Under a plastic buoy hull, customers tie an 8 mm drogue line that can snatch straight down with 900 N. Design the fitting they tie it to.

Datum: the flat roof of a well in the hull's underside, on the axis, z up. The well is 56.6 across. The hull outside is a sphere of radius 184 centred at z 156, and nothing may stick out of it. Above the roof come the 4 mm floor and 5 mm of ballast, both bored 16, then a disc spring 1.8 high and an M10 lock nut 11.4 high. Other equipment starts at z 24. The spring clamps with 2 kN. Two moulded pegs, 5.4 across and 4 long, hang from the roof at y ±17 to stop turning.

No water may pass the floor, even while a line is being tied. It lives in seawater. 600 pieces a year.

Seawater and a 900 N pull call for 316 stainless. Body, spigot and stud are round and on one axis, so the piece is turned from bar, then drilled, slotted and passivated.

The body is 56 across, and its outer face continues the hull's sphere. A blind slot of 38 x 14 ends 4 below the roof, so the line never reaches the inside. A cross hole takes an 8 mm pin 18 below the roof. That leaves 10 above the pin for the line, and the well's wall keeps the pin in. The slot's mouth is chamfered against chafing.

A step 49.6 across and 1.9 deep carries a 2.5 mm O-ring, stretched on so that it stays put, and squeezes it by 24%. The 15.8 spigot centres floor and ballast. At the thread's 7.7 relief, 2,900 N gives 62 MPa. The stud ends at 23.5. Two 6 mm holes take the pegs.

CAD program (CadQuery, mm):

```python
"""Keel eye. Origin on the face that bears on the well's roof. Its outer face continues the hull's sphere."""

import math
import cadquery as cq

HULL_R = 184
WALL = 4
KEEL_D, KEEL_Z = 56, -156
KEEL_HOLE = 16
KEEL_SEAL_BORE = 49
KEEL_STEP_D, KEEL_GLAND = KEEL_SEAL_BORE + 0.6, 1.9  # the ring is stretched onto a step of the eye, and so stays put while it goes in
PILOT_D, PILOT_L = KEEL_HOLE - 0.2, WALL + 2.5  # centres floor and ballast, and bottoms on nothing
STUD_D = 10
STUD_END = 23.5
RELIEF_D, RELIEF_W = 7.7, 2.5
SLOT_L, SLOT_W, SLOT_ROOF, SLOT_CHAMFER = 38, 14, 4, 2
PIN_D = 8
PIN_DROP = 18
PEG_R = 17
PEG_HOLE_D, PEG_HOLE_DEEP = 6, 5


def across(radius, z):
    """How far from the axis a sphere lies at height z."""
    return math.sqrt(radius**2 - z**2)


PEGS = [(0, side * PEG_R) for side in (1, -1)]


def drilled(d, deep):
    """A drilled hole with its point, from z = 0 upward."""
    point = d / 2 / math.tan(math.radians(59))
    return (
        cq.Workplane("XZ")
        .polyline([(0, 0), (d / 2, 0), (d / 2, deep), (0, deep + point)])
        .close()
        .revolve(360, (0, 0, 0), (0, 1, 0))
    )


thread_from, pole = PILOT_L + RELIEF_W, -HULL_R - KEEL_Z
edge = (KEEL_D / 2, -across(HULL_R, KEEL_D / 2) - KEEL_Z)
eye = (
    cq.Workplane("XZ")
    .moveTo(0, pole)
    .threePointArc((KEEL_D / 4, -across(HULL_R, KEEL_D / 4) - KEEL_Z), edge)
    .lineTo(KEEL_D / 2, -KEEL_GLAND - 0.5)
    .lineTo(KEEL_D / 2 - 0.5, -KEEL_GLAND)
    .lineTo(KEEL_STEP_D / 2, -KEEL_GLAND)
    .lineTo(KEEL_STEP_D / 2, -0.3)
    .lineTo(KEEL_STEP_D / 2 - 0.3, 0)
    .lineTo(PILOT_D / 2, 0)
    .lineTo(PILOT_D / 2, PILOT_L - 0.5)
    .lineTo(PILOT_D / 2 - 0.5, PILOT_L)
    .lineTo(RELIEF_D / 2, PILOT_L)
    .lineTo(RELIEF_D / 2, thread_from)
    .lineTo(STUD_D / 2, thread_from)
    .lineTo(STUD_D / 2, STUD_END - 1.2)
    .lineTo(STUD_D / 2 - 1.2, STUD_END)
    .lineTo(0, STUD_END)
    .close()
    .revolve(360, (0, 0, 0), (0, 1, 0))
)

# the slot takes the line, and a key that steadies the eye while its nut is tightened
eye = eye.cut(cq.Workplane("XY", origin=(0, 0, -SLOT_ROOF)).slot2D(SLOT_L, SLOT_W).extrude(pole))

# its mouth is chamfered, so that the line doesn't chafe
eye = eye.cut(
    cq.Workplane("XY", origin=(0, 0, pole))
    .slot2D(SLOT_L + 2 * SLOT_CHAMFER, SLOT_W + 2 * SLOT_CHAMFER)
    .extrude(SLOT_CHAMFER, taper=45)
)

eye = eye.cut(cq.Workplane("XZ", origin=(0, 0, -PIN_DROP)).circle(PIN_D / 2).extrude(KEEL_D, both=True))

peg_hole = drilled(PEG_HOLE_D, PEG_HOLE_DEEP).rotate((0, 0, 0), (1, 0, 0), 180)
for x, y in PEGS:
    eye = eye.cut(peg_hole.translate((x, y, 0)))

result = eye
```
